On each side of a 291 kg rescue multicopter, the front and rear landing legs need a tie near the ground, so that they can't be dragged apart or together. The legs are 45 mm round 6061 tubes, with axes 1,135 mm apart. Both lean 28° from upright, square to the line between them. The tie meets both axes 76 mm above the ground, and the legs' lower ends are 58 mm up. In the hardest landing a foot carries 4.6 kN, and friction of 0.3 turns that into 1.4 kN along the tie, either way. Grass, mud and rain are normal. The yearly need is 100.

Compression decides the section, because the tie is long and slim. A 22 x 1.5 mm 6061-T6 tube, 1,090 mm between the legs' walls, buckles at about 2.9 kN with pinned ends. That is twice the 1.4 kN load, and the direct stress is only 14 MPa.

Both ends are notched to 45 mm diameter along the legs' 28° lean, so the tube seats on each leg and is welded all round. One 3 mm hole at mid-length faces the ground. It vents the weld and drains the tube.

The rail is not a step. A 100 kg person at its middle would cause 134 N m at the welds, or about 290 MPa, and bend it. It runs below the way into the cabin, where a foot will find it. So NO STEP is stencilled on top in white letters 12 mm high, at the middle and 300 mm to each side, once the welded frame has its dark paint. The letters only warn, and mud can hide them, so they must be wiped clean before anyone boards. A bent rail must be replaced, because it buckles sooner.

The model, in CadQuery:

```python
"""Rail. The origin is on one leg's axis, 76 mm above the ground; x runs along the tube to the other leg, and z up."""

import math
import cadquery as cq

VENT_D = 3
LEG_TUBE = ("tube", 45, 45, 1.5)
RAIL_TUBE = ("tube", 22, 22, 1.5)
LEG_X = (-545, 590)
LEG_LEAN = 28


def leg_notch(at):
    """An end that is fitted to a round tube."""
    d = LEG_TUBE[1]
    axis = (0, -math.tan(math.radians(LEG_LEAN)), 1)
    plane = cq.Plane(origin=(at, 0, 0), xDir=(1, 0, 0), normal=axis)
    return cq.Workplane(plane).circle(d / 2).extrude(2 * d, both=True)


# No step: it is stencilled NO STEP on top, at the middle and 300 to each side, after the frame is painted
width, height, wall = RAIL_TUBE[1:]
length = LEG_X[1] - LEG_X[0]

tube = cq.Workplane("YZ").circle(width / 2).circle(width / 2 - wall).extrude(length)
for at in (0, length):
    tube = tube.cut(leg_notch(at))

# a vent for welding, through the underside only
vent = cq.Workplane("XY", origin=(length / 2, 0, 0)).circle(VENT_D / 2).extrude(-height)

result = tube.cut(vent)
```
